Design the sheet that closes the inner side and back of a lift column, and holds the rear end of a guide bar.

- Datum: the post's inner rear edge, at the floor; inward and forward are positive. The post is 80 wide and 180 deep.
- Inner face: 120 inward. Another sheet covers the outer half of the post's back.
- Guide bar's end block: 50 x 40, on the inner face, 5 to 55 forward, 2,100 to 2,140 high. It brings about 100 N down. An air cylinder's thrust, up to 1,850 N along the bar, doesn't come this far: the post that holds the bar's front end holds the cylinder too.
- A platform arm travels past, 159 to 174 forward.
- A 50 mm shaft crosses 80 forward, 112 high, and is there first; the sheet comes from behind.
- A 16 mm locking pin enters 105 forward, 1,630 high. It is one of four that hold up the empty platform, about 425 kg, for work under it. If only two bear, it brings 2,100 N down.
- On the back: a button box at 1,200, screws 124 apart, 30 outward; mesh guard tabs at 55 and 1,535.
- A beam's end plate starts at 2,100, outward of the post's inner face.
- 30 a year.

Because this sheet carries a guide bar as well as closing the column, it is 3 mm S235, laser-cut, folded once and painted.

The back is 160 mm wide and reaches the post's middle; the inner side is 150 mm deep. Its front edge stops 12 mm short of the platform arm. The bar's block is welded to the inner side right next to the bend, where the sheet is stiffest. Even there it could not hold the cylinder's thrust: 1,850 N at the bar, 195 mm from the post, make 361 N m, and the 3 mm back yields at 0.35 N m per millimetre of height, so a full metre would have to share it evenly. The bar's front screws must therefore be tight before the cylinder gets air.

A notch 107 mm deep, open to the front and the foot, lets the sheet pass the shaft from behind. An 18 mm hole takes the locking pin. Its 2,100 N on 16 x 3 mm make 44 MPa, and the six screws into the post share them at 350 N each, so all six must be in before anyone works under the platform. The top runs on to 2,145 mm to back the whole block, so the back is cut away round the beam's end plate.

Six 7 mm holes take M6 screws into the post; the two at 55 and 1,535 mm also hold the mesh guard. Two 5.5 mm holes let the button box's screws through to the post.

CAD program (build123d, mm):

```python
"""Near upright. x runs outward, y rearward and z up from the floor; the brief's datum lies at x = 1710, y = 1930, z = 0."""

from build123d import *

SIDES = (1, -1)
CUT = Mode.SUBTRACT
CLEAR = {3: 3.2, 5: 5.5, 6: 6.6, 8: 9, 10: 11, 12: 13.5, 14: 15.5, 16: 17.5}  # clearance holes, ISO 273
COARSE = {6: 7}  # its coarse series, for long rows of screws
BEND = 1.25  # inside bend radius, in thicknesses
FOOT_T = 15
POST_X = 1710
POST_TOP = 2100
REAR_POST_W = 80
REAR_POST_Y = (1750, 1930)
REAR_POST_MID, CAGE_REAR = POST_X + REAR_POST_W / 2, REAR_POST_Y[1]
REAR_COLUMN_X = 1590
REAR_COLUMN_Z = (FOOT_T + 3, 2145)
UPRIGHT_T = 3
UPRIGHT_Y = 1783
SHELL_SCREW_X, SHELL_SCREW_Z = 18, (200, 750, 1400, 2000)  # from the middle of the post's back: the other sheet's outward, this one's inward
MESH_LOW = 40
MESH_TOPS = (1550, 1690)
MESH_TUBE = 30
LIFT_Y = (375, 1850)
PAD_T = 40
PILLOW_H = 57.2
LIFT_Z = FOOT_T + PAD_T + PILLOW_H
SERVICE_Y = -25
SERVICE_Z = 230
SERVICE_LIFT = 1400
STATION_X = 1740
STATION_Z = 1200
STATION_SCREWS = [(0, s * 62) for s in SIDES]


def outline(*corners):
    """A polygon. A corner (u, v, r) is rounded."""
    area = sum(a[0] * b[1] - a[1] * b[0] for a, b in zip(corners, corners[1:] + corners[:1]))
    with BuildSketch() as sketch:
        Polygon(*[c[:2] for c in (corners if area > 0 else corners[::-1])], align=None)
        for u, v, r in (c for c in corners if len(c) > 2):
            fillet(sketch.vertices().sort_by_distance((u, v, 0))[0], r)
    return sketch.sketch


def oblong(u0, u1, v0, v1, r=0):
    return outline(*[(u, v, r) if r else (u, v) for u, v in ((u0, v0), (u1, v0), (u1, v1), (u0, v1))])


def folded(t, *points, bend=BEND):
    """The section of a sheet with square bends, all to the left; the points lie on its outside."""
    ways = [(Vector(b) - Vector(a)).normalized() for a, b in zip(points, points[1:])]
    lefts = [Vector(-w.Y, w.X) * t for w in ways]
    inside = [Vector(p) + sum(lefts[max(k - 1, 0):k + 1], Vector()) for k, p in enumerate(points)]
    bent = range(1, len(points) - 1)
    return outline(*[(*p, (bend + 1) * t) if k in bent else p for k, p in enumerate(points)], *[(p.X, p.Y, bend * t) if k in bent else (p.X, p.Y) for k, p in enumerate(inside)][::-1])


def prism(axis, a, b, sketch, mode=Mode.ADD):
    """Extrudes a sketch from a to b along an axis. The sketch's u and v are the two other axes, in alphabetical order."""
    plane = {"x": Plane.YZ.offset(min(a, b)), "y": Plane.XZ.offset(-max(a, b)), "z": Plane.XY.offset(min(a, b))}[axis]
    extrude(plane * sketch, abs(b - a), dir=plane.z_dir, mode=mode)


def block(x0, x1, y0, y1, z0, z1, mode=Mode.ADD):
    prism("z", z0, z1, oblong(x0, x1, y0, y1), mode)


def rounds(axis, a, b, d, spots=((0, 0),), mode=Mode.ADD):
    with BuildSketch(mode=Mode.PRIVATE) as circles:
        with Locations(*spots):
            Circle(d / 2)
    prism(axis, a, b, circles.sketch, mode)


def holes(axis, a, b, d, spots=((0, 0),)):
    rounds(axis, a, b, d, spots, CUT)


MESH_RAILS = [[MESH_LOW + MESH_TUBE / 2, top - MESH_TUBE / 2] for top in MESH_TOPS]
STATION_HOLES = [(STATION_X + u, STATION_Z + v) for u, v in STATION_SCREWS]


def upright(s):
    """Inner side and back of the rear column on the side s. It carries the end of a guide bar; the platform's arm passes in front of its edge."""
    (low, top), inner, back = REAR_COLUMN_Z, REAR_COLUMN_X, CAGE_REAR + UPRIGHT_T
    corners = [(REAR_POST_MID, back), (inner, back), (inner, UPRIGHT_Y)]
    prism("z", low, top, folded(UPRIGHT_T, *[(s * x, y) for x, y in corners][::s]))
    block(s * (POST_X - 5), s * REAR_POST_MID, CAGE_REAR, back, POST_TOP - 2, top, CUT)
    block(s * inner, s * (inner + UPRIGHT_T), UPRIGHT_Y, LIFT_Y[1] + 40, low, LIFT_Z + 40, CUT)  # round the lift shaft
    holes("x", s * inner, s * (inner + UPRIGHT_T), 18, [(LIFT_Y[1] + SERVICE_Y, SERVICE_Z + SERVICE_LIFT)])
    holes("y", CAGE_REAR, back, COARSE[6], [(s * (REAR_POST_MID - SHELL_SCREW_X), z) for z in (*SHELL_SCREW_Z, *MESH_RAILS[0])])


with BuildPart() as sheet:
    upright(1)
    holes("y", CAGE_REAR, CAGE_REAR + UPRIGHT_T, CLEAR[5], STATION_HOLES)

result = sheet.part
```
